In a busbar joint one bolt clamps five poles, 26 mm apart. This piece goes between two live poles; 30,000 a year.

Datum: the bolt's axis, with x along the run, y up, and z along the bolt from the piece's mid-plane. On each side a copper contact plate, 3 thick and 34 high, lies with its near face at z = ±6.5, from x = -42 to 40, with an 18 mm hole round the bolt. The bolt wears a 12 mm sleeve and pulls 20 kN. All of that must pass through the contacts, so neighbouring insulators may not touch.

The next length's bars, 7 x 30, come down from above between the plates at z = ±13 and end at x = -10. Across the bolt a spacer block of the same section stays between the plates, from x = 10 to 36, and takes about half the force. They should come to rest with their lower edges at about y = -15. Close the top of the slot beyond their ends.

Room: y from -29.5 to 29, x to ±47. It runs at 690 V and up to 130 °C.

The piece stays under 20 kN while hot, for decades. A thermoplastic would creep and slacken the joint, so it is moulded in thermoset polyester, with 1 degree of draft.

A web 4 mm thick, 92 long and 56.5 high parts the poles. On both faces a frame, three bearers 8 wide and a 28 mm hub rise to z = ±6.5 and carry the contact plates. The force passes only where a bar or a spacer block backs the plates, over lengths of 32 and 26. There the bearers alone give about 1,300 mm², so the pressure averages about 15 MPa.

Collars 17.6 across enter the plates' holes and stop 0.3 short of the pole's centre. They insulate the bolt and locate the plates. The bore is 12.5 at its narrow end, for the sleeve.

Feet stand at both ends, and the bars come to rest on those at x = -44, at y = -15.2. On one side they reach out to z = 18.8, which leaves 0.7 to the next insulator, so no clamp force is lost there. The top of each face curves back at radius 20 to lead the bars in, and a 2.5 mm roof closes the slot from x = -9 on.

The model, in FreeCAD:

```python
"""Insulator."""

import math
import FreeCAD as App
import Part
from FreeCAD import Vector

PRESS_DRAFT = 1.0  # thermoset mouldings
PITCH = 26
BAR_T = 7
BAR_H = 30
SLOT_PLAY = 0.2
OUTLET_Z = BAR_H / 2 + SLOT_PLAY
CONTACT_L, CONTACT_H, CONTACT_T, CONTACT_HOLE = 82, 34, 3, 18
CONTACT_WELD = 40
PAD = PITCH / 2 - BAR_T / 2 - CONTACT_T  # half the thickness of an insulator
INSULATOR_L, INSULATOR_TOP, INSULATOR_FOOT, INSULATOR_WEB, INSULATOR_R = 92, 27.5, -29, 4, 4
NOSE_RIBS, NOSE_LOW_RIB, NOSE_STEP = [(9, 1.8), (-1, 1.8)], (-11, 1.8), (-13, 6)  # y, thickness
NOSE_L, NOSE_RIB_R, RIM_W, RIM_H, LEAD_R = 3, 2.6, 4.5, 3.5, 20
ROOF_T, ROOF_START, INSULATOR_GAP, CONTACT_PLAY = 2.5, -9, 0.7, 0.4  # the insulators meet only through the contacts
BEARER_Y, BEARER_W, HUB_D, BOLT_COLLAR = (-12, 0, 12), 8, 28, PITCH / 2 - 0.3
FRAME_W = 2.5
SLEEVE_HOLE = 12.5


def lean(height):
    return abs(height) * math.tan(math.radians(PRESS_DRAFT))


def both_sides(x, y=0):
    return [(-x, y), (x, y)]


def prisms(size, places, z0, z1):
    """A boss or pocket at each place, round or rectangular, that narrows from z0 to z1."""
    height, inset = abs(z1 - z0), lean(z1 - z0)
    if isinstance(size, tuple):
        a, b = size[0] / 2, size[1] / 2
        body = Part.makeWedge(-a, 0, -b, inset - b, inset - a, a, height, b, b - inset, a - inset)
        body.rotate(Vector(0, 0, 0), Vector(1, 0, 0), 90)
    else:
        body = Part.makeCone(size / 2, size / 2 - inset, height)
    if z1 < z0:
        body.rotate(Vector(0, 0, 0), Vector(1, 0, 0), 180)
    return [body.translated(Vector(x, y, z0)) for x, y in places]


def outline(points, z=0):
    """The edges of a flat outline; a third number rounds that corner."""
    corners = []
    for i, p in enumerate(points):
        corner = Vector(p[0], p[1], z)
        if len(p) == 2:
            corners.append([corner])
            continue
        last, following, r = points[i - 1], points[(i + 1) % len(points)], p[2]
        a = (Vector(last[0], last[1], z) - corner).normalize()
        b = (Vector(following[0], following[1], z) - corner).normalize()
        angle = a.getAngle(b) / 2
        middle = (a + b).normalize()
        corners.append([
            corner + a * (r / math.tan(angle)),
            corner + middle * (r / math.sin(angle) - r),
            corner + b * (r / math.tan(angle)),
        ])
    edges = []
    for here, following in zip(corners, corners[1:] + corners[:1]):
        if len(here) == 3:
            edges.append(Part.Arc(*here).toShape())
        edges.append(Part.makeLine(here[-1], following[0]))
    return edges


def mirrored(half):
    return [(-p[0], *p[1:]) for p in reversed(half)] + list(half)


def walls(start, end, z0, z1):
    """A body between an outline at z0 and its narrower outline at z1."""
    first, last = outline(start, z0), outline(end, z1)
    faces = [Part.Face(Part.Wire(first)), Part.Face(Part.Wire(last))]
    for a, b in zip(first, last):
        if isinstance(a.Curve, Part.Circle):
            faces.append(Part.makeRuledSurface(a, b))
        else:
            p, q = [v.Point for v in a.Vertexes]
            t, u = [v.Point for v in b.Vertexes]
            faces.append(Part.Face(Part.makePolygon([p, q, u, t, p])))
    return Part.makeSolid(Part.makeShell(faces))


MIDDLE = [(0, 0)]


def insulator_web(z0, z1):
    half = INSULATOR_L / 2
    start, end = [
        mirrored([(half - d, INSULATOR_FOOT + d), (half - d, INSULATOR_TOP - d, INSULATOR_R - d)])
        for d in (0, lean(z1 - z0))
    ]
    return walls(start, end, z0, z1)


def insulator_side(s, foot, root=0, r=NOSE_RIB_R):
    """One face of an insulator, from the mould's parting at root: a frame, bearers and a collar for a contact plate, ribbed noses, and the feet that the bars stand on."""
    half, face = INSULATOR_L / 2, s * PAD
    inner, outer, heel = half - NOSE_L - FRAME_W, half - NOSE_L, CONTACT_L - CONTACT_WELD + CONTACT_PLAY
    top, sole, seat = INSULATOR_TOP - CONTACT_PLAY, -OUTLET_Z - RIM_W, -(CONTACT_H + CONTACT_PLAY) / 2

    noses = []
    for y, t in NOSE_RIBS + [NOSE_STEP if s > 0 else NOSE_LOW_RIB]:
        noses += prisms((half - heel, t), both_sides((half + heel) / 2, y), root, face)
    noses = Part.makeCompound(noses)
    tip = half - lean(face - root)
    tips = [
        e for e in noses.Edges
        if abs(abs(e.CenterOfMass.x) - tip) < 1e-3 and abs(e.CenterOfMass.z - face) < 1e-3
    ]
    noses = noses.makeFillet(r, tips)

    start, end = [
        mirrored([(outer - d, top - d), (outer - d, sole + d), (inner + d, sole + d), (inner + d, top - RIM_W + d, 1 + d)])
        for d in (0, lean(face - root))
    ]
    frame = walls(start, end, root, face)
    # The frame curves back at the top and leads the bars in.
    lead = [(0, face), (CONTACT_H / 2 + CONTACT_T, face, LEAD_R), (INSULATOR_TOP, s * RIM_H), (INSULATOR_TOP, 2 * face), (0, 2 * face)]
    profile = Part.Face(Part.Wire(outline(lead)))
    profile.Placement = App.Placement(Vector(-half, 0, 0), App.Rotation(Vector(1, 1, 1), 120))  # x to y, y to z
    frame = frame.cut(profile.extrude(Vector(2 * half, 0, 0)))

    parts = list(noses.Solids)
    parts += prisms((outer + inner, BEARER_W), [(0, y) for y in BEARER_Y], root, face)
    parts += prisms(HUB_D, MIDDLE, root, face)
    parts += prisms(CONTACT_HOLE - CONTACT_PLAY, MIDDLE, face, s * BOLT_COLLAR)
    parts += prisms((2 * outer + 1, CONTACT_T), [(0, seat - CONTACT_T / 2)], root, face + (CONTACT_T if s > 0 else 0))
    parts += prisms((half - heel, -OUTLET_Z - INSULATOR_FOOT), both_sides((half + heel) / 2, (INSULATOR_FOOT - OUTLET_Z) / 2), root, s * foot)
    return frame.multiFuse(parts).removeSplitter()


far_foot = PAD

reach, roof = PITCH - PAD - INSULATOR_GAP, (ROOF_START, INSULATOR_L / 2 - INSULATOR_R - ROOF_T)
sides = [insulator_side(1, reach), insulator_side(-1, far_foot)]
webs = [insulator_web(0, s * INSULATOR_WEB / 2) for s in (-1, 1)]
# A roof closes the slot behind the end of the next length's bar.
cover = prisms((roof[1] - roof[0], ROOF_T), [(sum(roof) / 2, INSULATOR_TOP - ROOF_T / 2)], 0, PITCH - RIM_H - ROOF_T / 2 - INSULATOR_GAP)
plate = webs[0].multiFuse(webs[1:] + sides + cover).removeSplitter()
sleeve = prisms(SLEEVE_HOLE + 2 * lean(PITCH), MIDDLE, -PITCH / 2, PITCH / 2)[0]

result = plate.cut(sleeve).removeSplitter()
Part.show(result)
```
